Four of these posts hold the upper plate of a quadcopter 30 mm above the lower one. An M3 screw enters each end by 5.5 mm, and the narrowest seat on the plates is an ear of 3.7 mm radius. On the front two, a plastic camera clip snaps on from the side: it is 6 mm high, its free bore is 4.25 mm, and it must be spread by 0.25 mm to grip. By hand it has to turn freely round the post and slide at least 6 mm, but never off the middle. Each post carries 5.5 N from a battery on top, outdoors. With all four alike, 12,000 are needed a year.

Everything about this piece is round, so it is turned from aluminium 6061-T6 bar and anodised.

The clip fixes the waist at 4.25 + 0.25 = 4.5 mm. The waist is 14 mm long, so a 6 mm clip slides 8 mm. Tapers up to the 6 mm ends form the shoulders that stop it. The ends fit on the 7.4 mm wide ears.

Threads are 7 mm deep, which leaves 1.5 mm beyond the screw's tip. The drill runs on into the waist, where a ring of 4.5 mm outside and 2.5 mm inside remains. Its 11 mm² carry 5.5 N at 0.5 MPa.

There are no spanner flats, which saves a milling step. In return, the post must be held by a soft collar until it seats on the plate. Both ends are alike, so it can't be fitted upside down.

CAD program (build123d, mm):

```python
"""Standoff."""

import math
from build123d import *

STANDOFF_L = 30
THREAD_D = 3
THREAD_PITCH = 0.5
TAP_DRILL_D = THREAD_D - THREAD_PITCH
LEAD_IN = 0.3  # chamfer where a screw enters
EDGE_BREAK = 0.3
STANDOFF_D, WAIST_D = 6, 4.5
STANDOFF_END_L, STANDOFF_TAPER_L = 6.4, 1.6
STANDOFF_THREAD_L, STANDOFF_DRILL_L, DRILL_POINT = 7, 8.5, 118
WAIST_FROM = STANDOFF_END_L + STANDOFF_TAPER_L

end_r, thread_r, drill_r = STANDOFF_D / 2, THREAD_D / 2, TAP_DRILL_D / 2
point = drill_r / math.tan(math.radians(DRILL_POINT / 2))
with BuildPart() as standoff:
    with BuildSketch(Plane.XZ):
        Polygon((thread_r + LEAD_IN, 0), (end_r - EDGE_BREAK, 0), (end_r, EDGE_BREAK), (end_r, STANDOFF_END_L),
                (WAIST_D / 2, WAIST_FROM), (WAIST_D / 2, STANDOFF_L / 2), (0, STANDOFF_L / 2),
                (0, STANDOFF_DRILL_L + point), (drill_r, STANDOFF_DRILL_L), (drill_r, STANDOFF_THREAD_L),
                (thread_r, STANDOFF_THREAD_L), (thread_r, LEAD_IN), align=None)
    revolve(axis=Axis.Z)
    mirror(about=Plane.XY.offset(STANDOFF_L / 2))

result = standoff.part
```
